- Carries up to 1200 A from a flat copper connector forward to a breaker's line strap.
- Datum: the connector's front face. The connector is at least 50.8 mm wide and 9.53 mm thick; the block becomes part of it for good.
- The strap's rear face lies 20.8 mm in front. The strap is 44.45 mm wide, with a 13 mm hole on the block's axis.
- An M12 bolt from the front clamps the strap and reaches 19.3 mm behind the strap's rear face. Nobody can reach a nut at the back.
- Between them is an insulating plate with an opening of 41.1 x 47.4 mm, corners 3.5 mm in radius.
- Blocks of neighbouring phases are 69.85 mm apart on centres and need 25 mm between them.
- Breakers are changed in service, so the joint must stand repeated bolting.
- 24,000 a year.

This is a short, thick conductor that is also the nut. Copper ETP matches the parts on both sides and brazes to the connector. A stock bar of 38.1 x 44.45 mm only has to be sawn to 20.8 mm, drilled and tapped, then tinned with its connector.

The section passes the plate's opening with 1.5 mm on every side, and its square corners still clear the rounded ones. It is as wide as the strap, so the whole width of the strap bears on it, and 25.4 mm remains to the next phase.

About 1,560 mm² of contact carries 1200 A at 0.77 A/mm². The block itself is some 0.23 microohm, which makes a third of a watt. The M12 thread runs right through and holds 19.3 mm of bolt, 1.6 times its diameter, which suits soft copper that is bolted more than once.

The model, in OpenSCAD:

```openscad
// Large terminal block. Brazed on a connector; it reaches through the insulating plate to the line strap.

$fn = 96;
eps = 0.01;

DECK_T = 9.53;
LINER_T = 0.25;
GROOVE = 3;
LINK_GAP = 1;

floor = 13;
bolt = 12;
block = [38.1, 44.45];

block_height = DECK_T + LINER_T + LINK_GAP - GROOVE + floor;

module terminal_block() {
    difference() {
        translate([-block.x / 2, -block.y / 2, 0])
            cube([block.x, block.y, block_height]);
        translate([0, 0, -eps])
            cylinder(d = bolt, h = block_height + 2 * eps);
    }
}

terminal_block();
```
